An AA cell lies in a toy's moulded bay with a contact at each end. One design must serve both ends, so 200,000 are needed a year.

Heights are from the bay's floor.

- The cell's axis is 7.15 mm up. Its plus nub is 5.1 mm wide; at the minus end a coil spring of 4.7 mm is soldered to the contact and presses with about 4 N.
- The cell is put in from above, and its nub must not hang up on the contact.
- Floor: 1.4 mm thick, with a slot 5.15 × 0.38 mm for the contact. From the slot an opening 3.1 mm wide runs 4 mm toward the cell.
- At the plus end, ribs 6.8 mm apart stand beside the contact. The end wall behind leans back by 10° from 9.5 mm up. The lid is 15.2 mm up.
- Under the floor a side wall stands close behind the slot. Up to two thin leads are soldered there.
- 90 mA at most. It must stay put without glue.

At 90 mA conductivity hardly matters, so cheap DC01 strip, 0.4 mm thick, will do. Three micrometres of nickel let it take solder and resist rust. It is blanked in a die, bent twice and barrel plated.

The plate is 6.6 mm wide, which fits between the ribs and covers the nub and the spring. Its shoulders rest on the floor. The neck below is 5.2 mm wide and has a barb on each side. The barbs plough through the tight slot and catch under the floor, so the plate cannot rise with the cell.

From about 10.5 mm up the plate leans back by 10°, parallel to the wall, and leads the nub in.

Under the floor a 2.6 mm tag bends by 50° toward the cell. That takes its 1.2 mm solder hole away from the side wall, and the opening in the floor lets the tag through.

The model, in FreeCAD:

```python
"""Battery contact."""

import FreeCAD as App
import Part
from FreeCAD import Vector
from math import radians, sin, tan

BARB = 0.35
BAY_T = 1.4
PLATE_T, PLATE_W, PLATE_H, NECK_W, NECK_L, TAG_W, TAG_L = 0.4, 6.6, 14.7, 5.2, 3.2, 2.6, 8  # contacts
RAMP_Y, RAMP_ANGLE, TAG_BEND_Y, TAG_ANGLE = 10.5, 10, -3.9, 50  # the top leans into the wall and leads the nub in; the tag leans away from it
CONTACT_R, BEND_K, TAG_HOLE_D, TAG_HOLE_Y = 0.2, 0.38, 1.2, 1.4 - TAG_L
NECK_BARB = [(NECK_W / 2 - 0.2, -NECK_L), (NECK_W / 2 + BARB + 0.1, -BAY_T - 0.45), (NECK_W / 2, -BAY_T - 0.1)]
CONTACT_HALF = [(TAG_W / 2, -TAG_L), (TAG_W / 2, -NECK_L), *NECK_BARB, (NECK_W / 2, 0), (PLATE_W / 2, 0), (PLATE_W / 2, PLATE_H)]


def outline(points, r):
    """A polygon with its corners rounded."""
    points = [Vector(x, y, 0) for x, y in points]
    corners = []
    for i, p in enumerate(points):
        u = (points[i - 1] - p).normalize()
        v = (points[(i + 1) % len(points)] - p).normalize()
        half = u.getAngle(v) / 2
        reach = r / tan(half)
        middle = p + (u + v).normalize() * (r / sin(half) - r)
        corners.append((p + u * reach, middle, p + v * reach))
    edges = []
    for i, (first, middle, last) in enumerate(corners):
        edges.append(Part.Arc(first, middle, last).toShape())
        edges.append(Part.LineSegment(last, corners[(i + 1) % len(corners)][0]).toShape())
    return Part.Face(Part.Wire(edges))


def both_sides(half):
    return [*half, *[(-x, y) for x, y in reversed(half)]]


def contact_bend(y, angle):
    """A bend of the contact about its line y, toward +z for a positive angle: where it starts and ends in the flat, a point on its axis, and its turn about x."""
    way = 1 if y > 0 else -1
    allowance = radians(abs(angle)) * PLATE_T * (1 + BEND_K)
    start = y - way * allowance / 2
    center = Vector(0, start, 2 * PLATE_T if angle > 0 else -PLATE_T)
    return start, start + way * allowance, center, way * angle


def make_contact():
    """The plate lies in x and y, with its back toward +z; y = 0 stands on the bay's floor."""
    blank = outline(both_sides(CONTACT_HALF), CONTACT_R).extrude(Vector(0, 0, PLATE_T))
    blank = blank.cut(Part.makeCylinder(TAG_HOLE_D / 2, 3 * PLATE_T, Vector(0, TAG_HOLE_Y, -PLATE_T)))
    bends = [(TAG_BEND_Y, -TAG_ANGLE, TAG_W, -TAG_L), (RAMP_Y, RAMP_ANGLE, PLATE_W, PLATE_H)]

    def between(ys):
        low, high = min(ys), max(ys)
        return blank.common(Part.makeBox(2 * PLATE_W, high - low, 3 * PLATE_T, Vector(-PLATE_W, low, -PLATE_T)))

    contact = between([contact_bend(y, angle)[0] for y, angle, *_ in bends])
    for y, angle, width, tip in bends:
        start, end, center, turn = contact_bend(y, angle)
        section = Part.Face(Part.makePolygon([
            Vector(-width / 2, start, 0),
            Vector(width / 2, start, 0),
            Vector(width / 2, start, PLATE_T),
            Vector(-width / 2, start, PLATE_T),
            Vector(-width / 2, start, 0),
        ]))
        bend = section.revolve(center, Vector(1, 0, 0), turn)
        # what lies beyond the bend goes from the flat to its place
        flap = between((end, 2 * tip))
        flap.translate(Vector(0, start - end, 0))
        flap.rotate(center, Vector(1, 0, 0), turn)
        contact = contact.fuse([bend, flap]).removeSplitter()
    return contact


result = make_contact()
Part.show(result)
```
